Four soft stops in each air slide cushion two pistons at both ends of their 8 mm bores, which makes 24,000 a year. Two grip a plain 3.95 mm rod. The other two grip a 4 mm neck, 1.1 mm long, under a steel collar 4.8 mm across and 0.8 mm thick. From the seating face to the cover they strike there is 3 mm at the retracted end. The return blow is up to 0.025 J, shared by two stops, and the steel collar must not hit the cover first. When a piston starts away from its stop, air has to get in between stop and cover. The parts see greased air at 5 to 60 °C.

One shape can serve all four places, so a single mould covers the volume. The material is TPU of 85 Shore A, and the mould parts at the plain seating face.

The ring is 6.8 mm across and 3 mm thick. The 0.6 mm left all round in the bore gives the rubber room to bulge and the air a way past. At the seating face a lip 0.9 mm thick has a 3.7 mm hole, which stretches onto either the rod or the neck. Above the lip the hole widens to 5 mm, so the steel collar lies 1.1 mm below the struck face.

Three radial grooves, 1 mm wide and 0.4 mm deep, cross that face. They let pressure in under a seated bumper, so the piston starts with more than its outer rim under pressure. Cushioning at temperature is to be tested.

The part in FreeCAD (millimetres):

```python
"""Bumper."""

import FreeCAD as App
import Part
from FreeCAD import Vector

FINE_EDGE = 0.2
MOULDED_PLAY = 0.2
ROD_D = 4
STUD_COLLAR_D = 4.8
BUMPER_D, BUMPER_THICK = 6.8, 3
CUSHION_LIP, CUSHION_GRIP = 0.9, 0.3  # the lip that is stretched onto the rod or neck
VENT_WIDTH, VENT_DEPTH = 1, 0.4  # let the air in under a seated bumper


def rims(part, *zs):
    """The outer edges of the faces that lie across z at these heights."""
    return [
        edge
        for face in part.Faces
        if isinstance(face.Surface, Part.Plane)
        and abs(face.Surface.Axis.z) > 1 - 1e-6
        and any(abs(face.CenterOfMass.z - z) < 1e-6 for z in zs)
        for edge in face.OuterWire.Edges
    ]


def cushion(d, thick, neck_d, collar_d):
    """A soft ring that is struck from +z. Its lip grips a neck, and the collar over the lip lies deep in a recess."""
    pad = Part.makeCylinder(d / 2, thick)
    pad = pad.makeChamfer(FINE_EDGE, rims(pad, thick))
    bore = Part.makeCylinder((neck_d - CUSHION_GRIP) / 2, thick + 2, Vector(0, 0, -1))
    recess = Part.makeCylinder((collar_d + MOULDED_PLAY) / 2, thick, Vector(0, 0, CUSHION_LIP))
    return pad.cut(bore).cut(recess)


bumper = cushion(BUMPER_D, BUMPER_THICK, ROD_D, STUD_COLLAR_D)
for i in range(3):
    vent = Part.makeBox(BUMPER_D, VENT_WIDTH, VENT_DEPTH + 1, Vector(0, -VENT_WIDTH / 2, BUMPER_THICK - VENT_DEPTH))
    vent.rotate(Vector(0, 0, 0), Vector(0, 0, 1), i * 120)
    bumper = bumper.cut(vent)

result = bumper.removeSplitter()
Part.show(result)
```
